Between a palletising robot's shoulder and elbow, whose parallel axes lie 1,160 mm apart, we need the main arm link. Sideways sizes run from the robot's centre plane. The shoulder gearbox's output face is at 96 mm: pilot 200 mm, sixteen M16 on a 148 mm circle. The elbow gearbox's case seats at 145 mm: body 274 mm, flange 316 mm, twenty-four M10 on 296 mm. A gas spring pushes with up to 35 kN on a 40 mm pin, 800 mm up and 50 mm behind the line of the axes; its eye is 44 mm wide, centred at 168 mm. The spring is 108 mm thick for 440 mm below the pin, then 50 mm, and runs down past the shoulder. Three moving neighbours must be cleared: the shoulder housing's rim, 340 mm across, reaches out to 81 mm; the elbow's stop lugs, 238 mm in radius about the elbow's axis, reach out to 67 mm; and the elbow's housing reaches out to 92 mm within 175 mm of that axis, and further beyond, where it swings round the link's end. The shoulder carries 10 kNm steadily. Sag matters more than mass here. Yearly need: 400.

Sag decides, so the link is a hollow box in ductile iron, which is more than twice as stiff as aluminium. The box also houses the spring. A cored sand casting gives that shape in one piece, and 400 a year pays for the core boxes.

At the waist the section is about 274 × 177 mm with 13 mm walls. Even if the full 10 kNm acted there, the stress would be 10 kNm / 810 cm³ = 12 MPa, or 16 MPa with the rounded corners, which leave about 610 cm³. Strength is no issue.

Toward the shoulder the link widens to 462 mm, and the wall beside the gearbox thickens to 57 mm, so the hub runs out into both side walls. This is possible because in work only the spring's 50 mm rod passes there. The 108 mm body must pass too, when the spring is fitted; held 17 mm further out than it works, it has about 5 mm to spare between hub and far wall, so the hub can grow no thicker. It goes in before the M16 screws, whose heads stand 6 mm above the hub and would take that room; to change the spring, prop the link and draw the screws in its way first. The far side is open over the hub, so the M16 screws can be driven from outside. Bosses on both sides of the spring's eye hold its pin in double shear.

On the side toward the robot's centre plane, no pad stands within 238 mm of the elbow's axis. The elbow's stop lugs sweep past there at 67 mm, and the bare wall at 70 mm clears them by 3 mm. A pad like those lower down stands out to that same 67 mm: 965 mm up and 118 mm behind the line of the axes, a lug would sweep over it in roughly the last 15° of the forearm's upward swing, and the two castings would rub.

The model, in FreeCAD:

```python
"""Lower arm."""

import FreeCAD as App
import Part
from FreeCAD import Vector
from math import cos, radians, sin

X, Y, Z = Vector(1, 0, 0), Vector(0, 1, 0), Vector(0, 0, 1)


def polar(radius, angle):
    return radius * cos(radians(angle)), radius * sin(radians(angle))


def circle(radius, count, first=0.0, about=(0, 0)):
    return [tuple(a + b for a, b in zip(about, polar(radius, first + k * 360 / count))) for k in range(count)]


def corners(a, b, about=(0, 0)):
    return [(about[0] + i * a, about[1] + j * b) for i, j in ((1, 1), (-1, 1), (-1, -1), (1, -1))]


def on_y(y, points):
    return [(x, y, z) for x, z in points]


LOWER_ARM = 1160
PITCH = {3: 0.5, 4: 0.7, 5: 0.8, 6: 1, 8: 1.25, 10: 1.5, 12: 1.75, 16: 2, 20: 2.5}
CLEAR = {3: 3.4, 4: 4.5, 5: 5.5, 6: 6.6, 8: 9, 10: 11, 12: 13.5, 16: 17.5, 20: 22}
CLAMPS = {"arm": (26.5, 44, 23)}  # bore, height, screws from the middle
CLOCK_SHANK = 6
CLOCK_DEEP = 11
HOLD_D = CLEAR[6]  # holes by which large pieces are screwed to the mill's table
ZERO_PIN = 6  # a reamed hole on each side of every joint: a gauge with two pins enters both only at the mastering angle
STOCK, LEAD_IN = 3, 1  # machining allowance on castings, chamfer of milled bores
RV_PILOT = 200
RV_FLANGE = 316
RV_BODY = 274
RV_SEAT = 58
RV_LONG = 108
RV_CASE_SCREWS, RV_CARRIER_SCREWS = circle(148, 24, 7.5), circle(74, 16, 11.25)
RV_DOWEL = [(89, 0)]
CHEEK_SIDE = -216
CHEEK_RIM = 62
J2_FACE = 96
CHEEK_ROWS = [(CHEEK_SIDE - STOCK, 160), (-110, 164), (-20, 173), (CHEEK_RIM, 178)]  # y, radius of the shoulder's housing round its motor; the arm is relieved to clear its rim
STOP_R = 207
J2_STOP_ANGLE, J3_STOP_ANGLE, J3_STOP_R = 20, 183, 222  # from the arm's line, forward
SPRING_TOP = (-50, 800)
SPRING_Y = 168
EYE_WIDE = 44
PIN_D = 40
EYE_NEAR, EYE_FAR = SPRING_Y - EYE_WIDE / 2 - 0.5, SPRING_Y + EYE_WIDE / 2 + 0.5
ARM_SIDE, ARM_WALL, ARM_FAR_PADS = 70, 13, 272
ARM_ROWS = [(20, -212, 250, 268, 24, 70), (180, -212, 248, 268, 26, 72), (290, -210, 206, 265, 52, 88), (430, -204, 172, 262, 66, 95), (590, -190, 141, 256, 76, 95),
            (740, -171, 125, 251, 80, 90), (870, -150, 124, 247, 78, 82), (980, -139, 134, 240, 56, 68), (1100, -144, 144, 214, 30, 50)]
ARM_REAR_RADII = (22, 50)
ARM_WALLS = [(20, 57, 28, 40, 24, 40), (200, 57, 28, 40, 22, 40), (290, 30, 20, 24, 16, 34), (380, *[ARM_WALL] * 4, 20), (1100, *[ARM_WALL] * 4, 12)]
HUB_R, HUB_NEAR, HUB_SEAT, HUB_FAR, HUB_ARCH = 163, 84, 120, 130, 118
ARM_SHOULDERS = {60: [(-260, 165), (-150, 30), (165, 25), (290, 150)], 280: [(-260, 215), (-80, 76), (78, 76), (290, 216)]}  # y: the arm's lower edge
HEAD_R, HEAD_NEAR, HEAD_FAR, HEAD_EDGE, HEAD_RELIEF, J3_FACE = 171, 95, 218, 46, 198, 87
ARM_WINDOWS = [((-84, 713), 138, 82, 34), ((-8, 424), 78, 110, 32)]  # middle, width, height, radius
ARM_PADS = [((-56, 863), 30, 68), ((8, 863), 30, 68), ((0, 337), 80, 32), ((-87, 653), 96, 28), ((-140, 449), 24, 98), ((94, 446), 20, 86)]  # none within 238 of the elbow's axis, where its stop lugs pass 3 off the wall
ARM_TAPS, ARM_ROOT_TAPS = corners(32, 18, (-24, 863)) + [(-119, 653), (-55, 653)], [(-24, 337), (24, 337)]
ARM_SMALL_TAPS, ARM_REAR_PAD = [(182, 218), (145, 176), (196, 132), (-184, 188), (-124, 840), (-124, 881)], (-220, 112, 430)
ARM_STOP_TAPS = [polar(215, 90 - J2_STOP_ANGLE + s * 32) for s in (-1, 1)]  # for stops that narrow the range; plugged
ARM_CLAMPS, ARM_EARTH = [(-70, 330), (-70, 610), (-70, 890)], (-20, 440)
PIN_SCREWS = circle(29, 3, 90)
STOP_SCREWS, STOP_SPIGOT, STOP_SUNK = [(0, -9), (0, 9)], 34, 10  # the spigot takes the blow off the screws
STOPS = [((0, 0), STOP_R, J2_STOP_ANGLE), ((0, LOWER_ARM), J3_STOP_R, J3_STOP_ANGLE)]
ARM_PLUGS = [(0, HEAD_FAR - 1, LOWER_ARM + 90)]
AXIS_PLUGS = [(0, HUB_SEAT, 0), (0, HEAD_FAR - 1, LOWER_ARM)]  # let the old grease out, and a key in to the screw in the motor's shaft
# point, direction, diameter or (width, height, radius), height, mouth
ARM_SEATS = [
    ((0, J2_FACE, 0), -Y, RV_PILOT - 12, STOCK),
    ((0, J2_FACE, 0), -Y, RV_PILOT, 12, 12),
    ((0, J3_FACE + RV_SEAT, LOWER_ARM), -Y, RV_FLANGE + 4, STOCK),
    ((0, J3_FACE + RV_SEAT + 30, LOWER_ARM), -Y, RV_BODY, 30, 30),
    *[((x, ARM_FAR_PADS, z), Y, (84, 50, 10), STOCK) for x, z in ARM_CLAMPS],
    *[(*on_y(ARM_SIDE + STOP_SUNK, circle(r, 1, 90 - angle, about)), -Y, STOP_SPIGOT, STOP_SUNK, STOP_SUNK) for about, r, angle in STOPS],
    (*on_y(ARM_FAR_PADS, [ARM_EARTH]), Y, 36, STOCK),
    (*on_y(ARM_FAR_PADS, [SPRING_TOP]), Y, 92, STOCK)]
# points, direction, diameter, depth, kind, pitch
ARM_HOLDS = [(on_y(HUB_NEAR, [(-100, -100), (100, -100)]), -Y, HOLD_D, 50), (on_y(253, [(-120, 713), (-35, 713)]), Y, HOLD_D, 22)]
ARM_HOLES = [
    (on_y(J2_FACE, RV_CARRIER_SCREWS), -Y, CLEAR[16], HUB_FAR - J2_FACE + 1),
    (on_y(HUB_FAR, RV_CARRIER_SCREWS), Y, 26, HUB_FAR - HUB_SEAT, "flat"),
    (on_y(J2_FACE, RV_DOWEL), -Y, CLOCK_SHANK, CLOCK_DEEP, "ream"),
    (on_y(J3_FACE + RV_SEAT, [(a, LOWER_ARM + b) for a, b in RV_CASE_SCREWS]), -Y, 10, 17, "tap"),
    (on_y(ARM_SIDE - 3, ARM_TAPS), -Y, 10, 17, "tap"),
    (on_y(ARM_SIDE - 3, ARM_ROOT_TAPS), -Y, 10, 27, "tap"),
    (on_y(ARM_SIDE - 3, ARM_SMALL_TAPS), -Y, 6, 12, "tap"),
    ([tuple(Vector(*ARM_REAR_PAD) + Z * (s * 18)) for s in (-1, 1)], -X, 6, 10, "tap"),
    ([(-HUB_R, 107, 0), (-HEAD_R, 160, LOWER_ARM)], -X, ZERO_PIN, 10, "ream"),
    ([(0, 160, LOWER_ARM + HEAD_R)], Z, 10, 18, "tap"),  # for an eyebolt
    (on_y(ARM_SIDE, ARM_STOP_TAPS), -Y, 20, 16, "tap", 1.5),
    (on_y(ARM_SIDE + STOP_SUNK, [circle(r + b, 1, 90 - angle, about)[0] for about, r, angle in STOPS for _, b in STOP_SCREWS]), -Y, 8, 16, "tap"),
    (on_y(ARM_FAR_PADS, [SPRING_TOP]), Y, PIN_D, ARM_FAR_PADS - 103),
    (on_y(ARM_FAR_PADS, [(SPRING_TOP[0] + a, SPRING_TOP[1] - b) for a, b in PIN_SCREWS]), Y, 6, 13, "tap"),
    (on_y(ARM_FAR_PADS, [(x + s * CLAMPS["arm"][2], z) for x, z in ARM_CLAMPS for s in (-1, 1)] + [ARM_EARTH]), Y, 6, 12, "tap"),
    ([(0, HEAD_FAR + 1, LOWER_ARM)], Y, 30, 2, "flat"),
    ([(0, HUB_FAR, 0)], Y, 30, HUB_FAR - HUB_SEAT, "flat"),
    (AXIS_PLUGS, Y, 20, HUB_SEAT - J2_FACE, "tap", 1.5),
    ([(x, y + 2, z) for x, y, z in ARM_PLUGS], Y, 18, 2, "flat"),
    (ARM_PLUGS, Y, 10, 24, "tap", 1)]


def facing(at, way):
    """A placement at a point, with its z axis along `way`."""
    return App.Placement(Vector(*at), App.Rotation(Z, way))


def turned(at, way, profile):
    """A turned body; its profile is given as (radius, height along `way`)."""
    points = [Vector(r, 0, h) for r, h in profile]
    body = Part.Face(Part.makePolygon(points + points[:1])).revolve(Vector(0, 0, 0), Z, 360)
    body.Placement = facing(at, way)
    return body


def disc(radius, near, far, at=(0, 0)):
    """A cylinder along y, about the point (x, z)."""
    return Part.makeCylinder(radius, far - near, Vector(at[0], near, at[1]), Y)


def panel(at, way, wide, high, radius, deep):
    """A block with rounded corners that starts at a point and runs along `way`."""
    block = Part.makeBox(wide, high, deep, Vector(-wide / 2, -high / 2, 0))
    block = block.makeFillet(radius, [e for e in block.Edges if e.BoundBox.ZLength > deep / 2])
    block.Placement = facing(at, way)
    return block


def hole_depths(d, depth, kind, pitch):
    """Drill's diameter, its depth, and the depth of the tap or reamer that follows."""
    pitch = pitch or PITCH.get(d, 0)
    if kind == "tap":
        return round(d - pitch + 0.01, 1), depth + 4.5 * pitch + 0.5, depth + 3 * pitch
    if kind == "ream":
        return d - 0.2, depth, depth
    return d, depth, depth


def drilled(points, way, d, depth, kind="drill", pitch=0):
    """Tools that cut a pattern of holes."""
    core, deep, full = hole_depths(d, depth, kind, pitch)
    tip = 0 if kind == "flat" else 0.3 * core
    steps = [(d / 2, -full)] + [(core / 2, -z) for z in sorted({full, deep}) if core < d]
    return [turned(at, way, [(0, 0), (d / 2, 0), *steps, (0, -deep - tip)]) for at in points]


def milled(at, way, size, high, mouth=0):
    """The tool that cuts a face or a bore."""
    top = high + 0.5
    if isinstance(size, tuple):
        return panel(at, way, *size, top)
    r = size / 2
    wall = [(r, mouth - LEAD_IN), (r + LEAD_IN, mouth), (r, mouth)] if mouth else []
    return turned(at, way, [(0, 0), (r, 0), *wall, (r, top), (0, top)])


def arm_section(row, walls=(0,) * 6):
    (z, rear, front, far, near_front, far_front), (_, near_wall, rear_wall, front_wall, far_wall, least) = row, walls
    rear, front, near, far = rear + rear_wall, front - front_wall, ARM_SIDE + near_wall, far - far_wall
    spots = [Vector(x, y, z) for x, y in ((front, near), (front, far), (rear, far), (rear, near))]
    radii, ways = [max(r - far_wall, least) for r in (near_front, far_front, *ARM_REAR_RADII[::-1])], (X, Y, -X, -Y, X)
    blends = [[p - come * r, p - come * (0.45 * r), p + go * (0.45 * r), p + go * r] for p, r, come, go in zip(spots, radii, ways, ways[1:])]
    edges = []
    for blend, following in zip(blends, blends[1:] + blends[:1]):
        curve = Part.BezierCurve()
        curve.setPoles(blend)
        edges += [curve.toShape(), Part.LineSegment(blend[-1], following[0]).toShape()]
    return Part.Wire(edges)


def evenly(rows, step):
    """Rows at even steps, on smooth curves that pass through the given ones without overshooting."""
    rates = [[(v - u) / (b[0] - a[0]) for u, v in zip(a, b)] for a, b in zip(rows, rows[1:])]
    slopes = [rates[0], *([2 * p * q / (p + q) if p * q > 0 else 0 for p, q in zip(a, b)] for a, b in zip(rates, rates[1:])), rates[-1]]
    for z in range(rows[0][0], rows[-1][0] + 1, step):
        k = max(j for j in range(len(rates)) if rows[j][0] <= z)
        h = rows[k + 1][0] - rows[k][0]
        t = (z - rows[k][0]) / h
        yield [(1 - t) ** 2 * ((1 + 2 * t) * a + t * h * p) + t * t * ((3 - 2 * t) * b + (t - 1) * h * q) for a, b, p, q in zip(rows[k], rows[k + 1], slopes[k], slopes[k + 1])]


def arm_body(*tables):
    sections = [arm_section(*rows) for rows in zip(*(evenly(table, 45) for table in tables))]
    return Part.makeLoft(sections, True, False, False, 8)


def arm_shoulders():
    wires = []
    for y, edge in ARM_SHOULDERS.items():
        points = [Vector(*p) for p in on_y(y, [*edge, (edge[-1][0], 0), (edge[0][0], 0)])]
        wires.append(Part.makePolygon(points + points[:1]))
    return Part.makeLoft(wires, True, True)


def arm_head():
    low, bend = LOWER_ARM - HEAD_R, HEAD_EDGE * (1 - cos(radians(45)))
    start, end = Vector(0, HEAD_FAR - HEAD_EDGE, low), Vector(0, HEAD_FAR, low + HEAD_EDGE)
    rounding = Part.Arc(start, Vector(0, HEAD_FAR - bend, low + bend), end).toShape()
    sides = Part.makePolygon([end, Vector(0, HEAD_FAR, LOWER_ARM), Vector(0, HEAD_NEAR, LOWER_ARM), Vector(0, HEAD_NEAR, low), start])
    return Part.Face(Part.Wire([rounding, *sides.Edges])).revolve(Vector(0, 0, LOWER_ARM), Y, 360)


def lower_arm_casting():
    head, seat = (0, LOWER_ARM), J3_FACE + RV_SEAT
    room = arm_body(ARM_ROWS, ARM_WALLS)
    room = room.cut(disc(HEAD_R + 2, 0, 300, head))
    room = room.cut(disc(J3_STOP_R + 25, 0, ARM_SIDE + 38, head))  # the wall is thicker under the stop
    arm = arm_body(ARM_ROWS).cut(room)

    # bosses for the gas spring's pin
    pads = [disc(35, ARM_SIDE + 6, EYE_NEAR - 1, SPRING_TOP), disc(35, EYE_FAR + 1, ARM_FAR_PADS, SPRING_TOP)]
    for (x, z), wide, high in ARM_PADS:
        pads.append(panel((x, ARM_SIDE + 8, z), -Y, wide, high, 9, 11))
    for x, z in ARM_CLAMPS:
        pads.append(panel((x, ARM_FAR_PADS + STOCK, z), -Y, 72, 38, 8, 32))
    pads.append(disc(14, ARM_FAR_PADS + STOCK - 20, ARM_FAR_PADS + STOCK, ARM_EARTH))
    pads.append(disc(41, ARM_FAR_PADS + STOCK - 36, ARM_FAR_PADS + STOCK, SPRING_TOP))
    pads.append(panel(ARM_REAR_PAD, X, 64, 44, 10, 24))
    arm = arm.fuse(pads).removeSplitter()

    arm = arm.cut(arm_shoulders())
    arm = arm.cut(disc(HUB_ARCH, HUB_FAR + 2, 300))  # way to the hub's screws
    arm = arm.fuse(disc(HUB_R, HUB_NEAR, HUB_FAR)).removeSplitter()
    arm = arm.cut(disc(CHEEK_ROWS[-1][1] - 3, 0, HUB_NEAR))
    arm = arm.cut(disc(RV_PILOT / 2 - STOCK, 0, J2_FACE - STOCK))

    arm = arm.fuse(arm_head()).removeSplitter()
    arm = arm.cut(disc(HEAD_RELIEF, 0, HEAD_NEAR, head))
    bowl = [(0, 80), (161, 80), (161, seat - STOCK), (134, seat - STOCK), (134, seat + 26), (139, seat + 30), (139, J3_FACE + RV_LONG - 2), (134, J3_FACE + RV_LONG + 3), (0, J3_FACE + RV_LONG + 3)]
    arm = arm.cut(turned((0, 0, LOWER_ARM), Y, bowl))
    for (x, z), wide, high, radius in ARM_WINDOWS:
        arm = arm.cut(panel((x, ARM_SIDE + ARM_WALL + 8, z), -Y, wide, high, radius, 40))
    return arm.removeSplitter()


arm = lower_arm_casting()
for seat in ARM_SEATS:
    arm = arm.cut(milled(*seat))
arm = arm.removeSplitter()
arm = arm.cut([tool for holes in ARM_HOLDS + ARM_HOLES for tool in drilled(*holes)])

result = arm.removeSplitter()
Part.show(result)
```
